- Two of these face each other and form the arm that carries a trainer's screen between two balls.
- Datum: the lower ball's centre, with the arm running straight up.
- Both balls are 38 mm across, 165 mm apart, on 14 mm necks. The lower neck leaves within about 12° of the arm's line, the upper one toward the screen, in the joint between the halves.
- A single M8 screw with a wing knob must tighten both balls. Its nut measures 13 mm across flats, and the knob's washer 24 mm.
- Each ball should hold about 3 N·m and still move by hand.
- Patients grip the arm, so no sharp edges.
- 800 halves a year.

I make both halves the same, so one milling job serves each side. Each has a slot 13.2 mm wide and 16 mm long in its back. On one half it keeps the nut from turning, and on the other the washer bridges it.

The halves stay 5 mm apart, so the screw's force always reaches the balls. Each cup is bored to 38.05 mm and relieved in its middle by 24 mm, so the ball wedges on a ring and grips harder than on a flat bottom. Notches at both ends, cut to 8 mm from the joint's middle, open a 16 mm way for the 14 mm necks.

The screw sits 107 mm up, which puts 65% of the squeeze on the upper ball; the lower one will slip first. A 4 mm pin in each half slides in the other and keeps them in line.

The back is round, 50 mm across, with flat sides 46 mm apart and two shallow flutes. A 12.5 mm deep pocket inside saves weight.

Left plain, the edges along the joint, round the ends and at the slot would be square, and the cups would break through the end faces in edges of about 43°. So the outer edges along the joint and the notches are rounded to 1 mm, for which the flat sides make room. The back falls away to the end faces in an 8 mm radius, and its edges there and at the flutes are 130° or blunter. A cone takes the cups' rims off at the end faces and leaves about 112°.

The slot stops short of the flutes, so one 45° cut bevels it all round, by 0.7 mm on the flat and 0.3 mm at its ends. That leaves 1.8 mm of its depth to hold the nut. The cups' other edges lie against the balls or inside the 5 mm joint, where no finger fits, and are only deburred.

The model, in CadQuery:

```python
"""Arm half. x runs along the arm from the lower ball's centre; the cups face -z."""

import math
import cadquery as cq

LEFT, RIGHT = -1, 1
SIDES = (LEFT, RIGHT)
CLEAR = {3: 3.4, 4: 4.5, 5: 5.5, 6: 6.6, 8: 9, 10: 11}  # clearance holes
PRESS = 0.02  # interference of the guide pins in their tight holes
BALL_D = 38
ARM_SPAN, ARM_END, ARM_D, ARM_GAP, ARM_NOTCH, ARM_BOLT, ARM_POCKET, ARM_CORNER = 165, 14, 50, 5, (8, 12), 107, (117, 28, 15), 11
ARM_W, ARM_EDGE, ARM_ROUND = 46, 1, 8  # across the flat sides; radii of the edges along the joint, and of the back toward its ends
CUP_D, CUP_RELIEF, NUT_SLOT = BALL_D + 0.05, (24, 19.5), (13.2, 16, 4, 2.5)  # the balls wedge on the edge of the cups' relief, and a slot holds the nut: its width, length, corner radius and depth
CUP_RIM, SLOT_EDGE = (14.4, 13.6), 0.7  # a cone's radii 1 outside and 1 inside the end face, and the slot's bevel
ARM_FLUTE, ARM_FLUTE_ANGLE, ARM_FLUTE_END = (10, 1.5), 33, 20  # two flutes leave a spine on each half: the ball's diameter and depth, off the crown, short of each cup
GUIDE_AT, GUIDE_DEPTH = (60, 18.5), 7  # each half's pin slides in the other half


def sin(degrees):
    return math.sin(math.radians(degrees))


def cos(degrees):
    return math.cos(math.radians(degrees))


def rounded(width, length, corner):
    """A rectangle with rounded corners."""
    return cq.Sketch().rect(width, length).vertices().fillet(corner)


def on_joint(edge):
    """Whether it is an outer edge along the joint or a notch; the notches' inner corners are not."""
    at, (depth, reach) = edge.Center(), ARM_NOTCH
    return at.z < depth - 0.01 or (at.z < depth + 0.01 and abs(at.x - ARM_SPAN / 2) > ARM_SPAN / 2 - reach + 0.01)


# the round back; its rounded ends lie 1 past the end faces
bar = (
    cq.Workplane(cq.Plane(origin=(-ARM_END - 1, 0, 0), xDir=(0, 0, -1), normal=(1, 0, 0)))
    .circle(ARM_D / 2)
    .extrude(ARM_SPAN + 2 * ARM_END + 2)
    .edges("%CIRCLE")
    .fillet(ARM_ROUND)
)

notch_depth, notch_reach = ARM_NOTCH
notches = (
    cq.Workplane()
    .pushPoints([(-ARM_END, 0), (ARM_SPAN + ARM_END, 0)])
    .box(2 * (ARM_END + notch_reach), 100, 2 * notch_depth)
)
arm = (
    cq.Workplane(origin=(ARM_SPAN / 2, 0, ARM_GAP / 2))
    .placeSketch(rounded(ARM_SPAN + 2 * ARM_END, ARM_W, ARM_CORNER))
    .extrude((ARM_D - ARM_GAP) / 2 - 1)
    .cut(notches)
    .edges()
    .filter(on_joint)
    .fillet(ARM_EDGE)
    .intersect(bar)
)

cups = [(0, 0), (ARM_SPAN, 0)]
arm = arm.cut(cq.Workplane("XZ").pushPoints(cups).sphere(CUP_D / 2))
for x, way in ((-ARM_END, 1), (ARM_SPAN + ARM_END, -1)):
    rim = (
        cq.Workplane("XZ")
        .polyline([(x - way, 0), (x - way, -CUP_RIM[0]), (x + way, -CUP_RIM[1]), (x + way, 0)])
        .close()
        .revolve(360, (0, 0, 0), (1, 0, 0))
    )
    arm = arm.cut(rim)

arm = arm.cut(cq.Workplane(origin=(ARM_SPAN / 2, 0, 0)).slot2D(*ARM_POCKET[:2]).extrude(ARM_POCKET[2]))

reach = (ARM_D + ARM_FLUTE[0]) / 2 - ARM_FLUTE[1]
run, r = ARM_SPAN - 2 * ARM_FLUTE_END, ARM_FLUTE[0] / 2
for side in SIDES:
    start = (ARM_FLUTE_END, side * reach * sin(ARM_FLUTE_ANGLE), reach * cos(ARM_FLUTE_ANGLE))
    flute = (
        cq.Workplane("XZ", origin=start)
        .moveTo(-r, 0)
        .threePointArc((-r * cos(45), r * sin(45)), (0, r))
        .lineTo(run, r)
        .threePointArc((run + r * cos(45), r * sin(45)), (run + r, 0))
        .close()
        .revolve(360, (0, 0, 0), (1, 0, 0))
    )
    arm = arm.cut(flute)

arm = arm.cut(cq.Workplane().pushPoints(cups).circle(CUP_RELIEF[0] / 2).extrude(CUP_RELIEF[1]))
arm = arm.cut(cq.Workplane(origin=(ARM_BOLT, 0, 0)).circle(CLEAR[8] / 2).extrude(ARM_D))

top, (width, length, corner, depth) = ARM_D / 2 - 1, NUT_SLOT
arm = arm.cut(
    cq.Workplane(origin=(ARM_BOLT, 0, top - depth))
    .placeSketch(rounded(width, length, corner))
    .extrude(ARM_D)
)
# the bevel's cutter widens at 45°
bevel = (
    cq.Workplane(origin=(ARM_BOLT, 0, top - SLOT_EDGE))
    .placeSketch(
        *[
            rounded(width + 2 * grow, length + 2 * grow, corner + grow).moved(cq.Location(cq.Vector(0, 0, grow)))
            for grow in (-1, 1)
        ]
    )
    .loft()
)
arm = arm.cut(bevel)

for size, side in ((4 - PRESS, 1), (4.2, -1)):
    arm = arm.cut(
        cq.Workplane(origin=(GUIDE_AT[0], side * GUIDE_AT[1], 0))
        .circle(size / 2)
        .extrude(ARM_GAP / 2 + GUIDE_DEPTH)
    )

result = arm
```
